Four sleeved bus bars leave an earthed casing through its open mouth. Design the lower half of the part that closes this mouth and insulates the floor there.

Datum: x = 0 at the duct's middle, y = 0 at the face panel's edge and positive inward, z = 0 on the casing floor.

- Casing: walls 80 mm apart inside, starting at y -33; 1.5 mm floor, starting at y -20, with two 4 mm holes at x ±16, y 7.
- Bars: 6.8 x 40.8 mm over their sleeves, at x ±8 and ±24, undersides at z 13.1. They are lowered in. From y -44 to 4 they also carry tape, which makes them 7.6 x 41.6 mm there.
- A separate cap closes the mouth from z 43.2 upward, at y 7.
- The next joint's insulators end at y -44. Carry barriers on from those at x -32, -16, 0 and 16, up to the mouth.

Insulate the floor, and the earthed joint cover before it, from y -33 to 14. Frames further in take the fault forces and leave a bar 0.15 mm of side play; stay clear of that. Bars carry 600 V and may reach an estimated 95 °C, still to be tested. 2,000 a year.

The part must insulate at 600 V beside warm bars but carries little more than a bar's weight, so I injection-mould it in glass-filled, flame-retardant PBT. Tray, comb and fins all draw upward, which allows a plain two-part mould.

The comb stands at y 7. Its four slots start at z 13.1, where the sleeves rest. They are 7.6 mm wide there, 0.4 more than a sleeve on each side, so the frames with their 0.15 hold the bars first. Draft opens the slots to 8.2 mm at the top, which helps the bars in.

A 2.5 mm tray covers the floor and runs on over the joint cover to y -33. Four fins run out to y -43 and stop 1 mm short of the joint's insulators, so the bars at x -24, -8 and 8 have a barrier on both sides. They overhang the tray by 10 mm to get there. With their tape the bars reach z 54.3, so fins no higher than the comb, which ends at z 43, would leave the top 11.3 mm without a barrier, with only sleeves and tape. The fins therefore rise to z 56 from y -43 to 3, just short of the cap. From there to the comb they keep its height, which leaves the cap its room.

Comb and fins are 3.5 mm thick at the foot, with 1.2 mm root radii. Two 3.7 mm pegs locate the part; at 1.4 mm long they stay within the 1.5 mm floor.

The part in CadQuery (millimetres):

```python
"""End spacer. A comb that closes the casing's mouth, with a tray and four fins that run out beside the phases' blades. The origin lies under the comb."""

from math import radians, tan
import cadquery as cq

SHEET = 1.5
FOOT_Z = 8  # of the housing; the heights from here to CASING_FLOOR count from 12.5 below the casing floor
BAR_T, BAR_H, BAR_R = 6, 40, 1
PITCH = 16
BAR_XS = [(pole - 1.5) * PITCH for pole in range(4)]  # L1, L2, L3, N
BAR_Z = FOOT_Z + 38
FILM = 0.4  # two layers of polyester
BARRIER_XS = [(k - 2) * PITCH for k in range(5)]
FLOOR_Z = FOOT_Z + 2 * SHEET  # top of the bottom panel
CASING_FLOOR = FLOOR_Z + SHEET
TONGUE_TIP = -33
FINE_DRAFT = 0.6
WALL = 2.5
ROOT_R = 1.2
COMB_W, COMB_T, COMB_H = 76, 3.5, 43
COMB_SLOT = BAR_T + 2 * FILM + 0.8  # in the end spacer and its cap, wide enough that no fault force reaches them
SEAT_H = BAR_Z - BAR_H / 2 - FILM - CASING_FLOOR
PEG_D = 3.7
PEG_H = 1.4
PEG_PITCH = 32
SPACER_Y, SPACER_END = 7, 14
FIN_TIP, FIN_H = -43, 56  # past the taped bars, which reach 54.3
FIN_STEP = 3  # from here to the comb the fins keep its height, clear of the cap


def bar_slot(floor, mouth):
    """A drafted slot that takes a sleeved bar, rounded at its floor."""
    narrow = COMB_SLOT / 2
    wide = narrow + abs(mouth - floor) * tan(radians(FINE_DRAFT))
    return (
        cq.Workplane("XZ")
        .polyline([(-narrow, floor), (narrow, floor), (wide, mouth), (-wide, mouth)])
        .close()
        .extrude(COMB_T, both=True)
        .edges("|Y and <Z")
        .fillet(BAR_R)
    )


tray = (
    cq.Workplane("XY")
    .center(0, (TONGUE_TIP + SPACER_END) / 2 - SPACER_Y)
    .rect(COMB_W, SPACER_END - TONGUE_TIP)
    .extrude(WALL, taper=FINE_DRAFT)
)
comb = cq.Workplane("XY").rect(COMB_W, COMB_T).extrude(COMB_H, taper=FINE_DRAFT)
spacer = tray.union(comb)
cap_room = (
    cq.Workplane("XY")
    .box(COMB_W, 2 * (SPACER_Y - FIN_STEP), FIN_H, centered=(True, True, False))
    .translate((0, 0, COMB_H))
)
for x in BARRIER_XS[:-1]:
    fin = (
        cq.Workplane("XY")
        .center(x, (FIN_TIP - SPACER_Y) / 2)
        .rect(COMB_T, SPACER_Y - FIN_TIP)
        .extrude(FIN_H, taper=FINE_DRAFT)
    )
    spacer = spacer.union(fin.cut(cap_room))

# inside corners: above the tray, and where the fins leave its end
tray_end = TONGUE_TIP - SPACER_Y
inside = COMB_W / 2 - 1
above_tray = cq.selectors.BoxSelector(
    (-inside, tray_end + 1, WALL - 0.5), (inside, SPACER_END - SPACER_Y - 1, COMB_H - 1)
)
at_tray_end = cq.selectors.BoxSelector(
    (-inside, tray_end - 1, WALL / 2 - 0.5), (inside, tray_end + 1, WALL / 2 + 0.5)
)
spacer = spacer.edges(above_tray + at_tray_end).fillet(ROOT_R)

slot = bar_slot(SEAT_H, COMB_H)
for x in BAR_XS:
    spacer = spacer.cut(slot.translate((x, 0, 0)))

pegs = (
    cq.Workplane("XY")
    .pushPoints([(-PEG_PITCH / 2, 0), (PEG_PITCH / 2, 0)])
    .circle(PEG_D / 2)
    .extrude(-PEG_H)
)
result = spacer.union(pegs)
```
